In a steering pump's pressure-relief valve, a 3 mm ball is held by a 28 N spring on this piece and must lift at 8.9 MPa. The piece screws into the rear end of a sliding spool, M8 × 1 and 10 mm deep, its first 1 mm bored out to 8.1 mm for the run-out of the piece's thread, on a shim of 0.2 to 1.8 mm that sets the pressure; with a 1 mm shim the ball's seat lies 8.5 mm inside the spool's mouth. A coil spring with a 10.8 mm inside diameter surrounds the outer end, which also stops the spool on a flat floor 12.5 mm behind the mouth after at least 7 mm of travel, and oil must still reach the ball there; yearly need, 60,000.

The ball's force sets the hole: 28 N / 8.9 MPa is 3.15 mm², so it is 2 mm across. Its edge must stay sharp under the ball, so the piece is bolt steel 23MnB4, hardened like class 10.9. Heading and thread rolling suit a small screw at 60,000 a year; the holes are drilled afterwards.

The shank is 9.5 mm long, which puts the seat 8.5 mm deep on a 1 mm shim. The 9 mm hexagon measures 10.4 mm over its corners and so fits inside the spring. At 3.5 mm thick it leaves 7.2 mm of travel with the thickest shim.

The central hole is blind. Oil enters through a 1.5 mm hole in one flat, so the way stays open when the head stands on the floor.

The part in FreeCAD (millimetres):

```python
"""Relief seat. z = 0 is the head's face on the shim, not the spool's mouth; z runs into the spool, toward the ball."""

import math
import FreeCAD as App
import Part
from FreeCAD import Vector

SEAT_D = 8
SEAT_L = 9.5
SEAT_AF = 9
SEAT_HEAD = 3.5
SEAT_HOLE = 2
DAMPER_D = 1.5


def tan(degrees):
    return math.tan(math.radians(degrees))


seat = Part.makeCylinder(SEAT_D / 2, SEAT_L)
seat = seat.makeChamfer(0.8, [e for e in seat.Edges if e.CenterOfMass.z > SEAT_L - 0.01])

corner_r = SEAT_AF / 2 / math.cos(math.radians(30))
corners = [
    Vector(corner_r * math.cos(math.radians(60 * i)), corner_r * math.sin(math.radians(60 * i)), -SEAT_HEAD)
    for i in range(6)
]
head = Part.Face(Part.makePolygon(corners + corners[:1])).extrude(Vector(0, 0, SEAT_HEAD))

# The seat's hole ends in a drill's point, just below the damper hole's axis
bottom = -SEAT_HEAD / 2 - 0.3
point = SEAT_HOLE / 2 / tan(118 / 2)
bore = Part.makeCylinder(SEAT_HOLE / 2, SEAT_L + 3 - bottom, Vector(0, 0, bottom)).fuse(
    Part.makeCone(0, SEAT_HOLE / 2, point, Vector(0, 0, bottom - point))
)

# The damper hole runs from one flat of the head into the seat's hole
damper = Part.makeCylinder(
    DAMPER_D / 2, SEAT_AF / 2, Vector(0, SEAT_AF / 2, -SEAT_HEAD / 2), Vector(0, -1, 0)
)

result = seat.fuse(head).cut(bore).cut(damper)
Part.show(result)
```
